- Closes the inner side of a motor's front roller bearing, clamps its outer ring and brings in fresh grease.
- Datum: shaft axis and the bearing's inner face. Bearing 45 x 100 x 25; its rollers run between radii of about 29 and 42 mm.
- The hub round the bearing is 130 mm across and ends 3 mm behind the datum.
- Four M6 screws come through the hub on a 114 mm circle, at 45 degrees to the vertical; their tips lie 14 mm behind the datum.
- The shaft here is 54.07 mm across and turns at 1,500 rpm. A disc on it starts 47 mm behind the datum.
- A grease gun reaches in from straight above, to an M6 nipple.
- Grease must stay out of the windings behind.
- 1,000 a year.

A round cap with no great load suits cast iron: sand cast, then turned where it fits.

- A 3.5 mm rim, 99.94 mm across, enters the hub's bore and presses on the outer ring. The flange then stands 0.5 mm off the hub, so the screws clamp the bearing and not the hub.
- The flange is 14 mm thick. The screws get 10.5 mm of thread, and there is room for a 5 mm grease duct drilled in from the edge.
- The duct ends at a 4 mm hole at radius 39, which opens between the bearing's rings, straight onto the rollers. Its mouth is tapped M6 for the nipple.
- A rubbing seal would wear and need replacing deep inside. The 54.5 mm bore leaves 0.2 mm round the shaft, and two grooves, 2 mm wide and 58 across, fill with grease and seal that gap.

The part in CadQuery (millimetres):

```python
"""Drive end (DE) inner cap.

The origin lies on the shaft axis in the flange's front face, 3.5 mm behind the bearing's inner face. z points to the bearing, and y up.
"""

import math
import cadquery as cq

PLAY = 0.06


def polar(radius, angle):
    return radius * math.cos(math.radians(angle)), radius * math.sin(math.radians(angle))


def circle_of(radius, count, first=0):
    return [polar(radius, first + 360 * k / count) for k in range(count)]


def chamfered(corners):
    """A profile or outline whose corners (radius, z, size) are cut off."""
    out = []
    for k, (r, z, *size) in enumerate(corners):
        for u, v, *_ in (corners[k - 1], corners[(k + 1) % len(corners)]) if size else ():
            share = size[0] / math.hypot(u - r, v - z)
            out.append((r + (u - r) * share, z + (v - z) * share))
        out += [] if size else [(r, z)]
    return out


DE_HUB = 130
DE_HUB_END = -48
DE_BEARING, DE_BEARING_X = (45, 100, 25), -45  # NU 309
DE_CAP_HOLES = circle_of(57, 4, 45)
DE_CAP = 14
CAP_GAP = 0.5
GREASE_DUCT, GREASE_RADIUS, NIPPLE, NIPPLE_TAP = 5, 39, 6, 8  # grease enters this cap from above, crosses the rollers, and drops out on the bearing's other side
GREASE_GROOVE, GREASE_GROOVE_WIDTH, GREASE_GROOVE_ZS = 58, 2, (-5, -11)  # full of grease, they seal the gap to the shaft


def inner_cap_profile(outside, bearing, spigot, bore, thickness):
    seat, land = (bearing - PLAY) / 2, bearing / 2 - 5
    return chamfered([(bore / 2, 0, 0.5), (bore / 2, -thickness, 0.5), (outside / 2, -thickness, 1), (outside / 2, 0, 0.5), (seat, 0), (seat, spigot, 0.5), (land, spigot), (land, 0)])


DE_CAP_X = DE_HUB_END - CAP_GAP
DE_CAP_PROFILE = inner_cap_profile(DE_HUB, DE_BEARING[1], DE_BEARING_X - DE_CAP_X, 54.5, DE_CAP)


def revolved(profile):
    return cq.Workplane("XZ").polyline(profile).close().revolve(360, (0, 0, 0), (0, 1, 0))


def ring(bore, outside, z0, z1):
    return [(bore / 2, z0), (outside / 2, z0), (outside / 2, z1), (bore / 2, z1)]


GREASE_INLET = cq.Workplane("XZ", origin=(0, DE_HUB / 2, -DE_CAP / 2))
GREASE_DEPTH = DE_HUB / 2 - GREASE_RADIUS + GREASE_DUCT / 2

cap = revolved(DE_CAP_PROFILE).cut(
    cq.Workplane("XY").pushPoints(DE_CAP_HOLES).circle(6 / 2).extrude(-DE_CAP)
)
for z in GREASE_GROOVE_ZS:
    cap = cap.cut(revolved(ring(DE_BEARING[0], GREASE_GROOVE, z, z + GREASE_GROOVE_WIDTH)))

result = (
    cap
    .cut(GREASE_INLET.circle(NIPPLE / 2).extrude(NIPPLE_TAP))
    .cut(cq.Workplane("XZ", origin=(0, DE_HUB / 2, -DE_CAP / 2)).circle(GREASE_DUCT / 2).extrude(GREASE_DEPTH))
    .cut(cq.Workplane("XY").center(0, GREASE_RADIUS).circle((GREASE_DUCT - 1) / 2).extrude(-DE_CAP / 2))
)
```
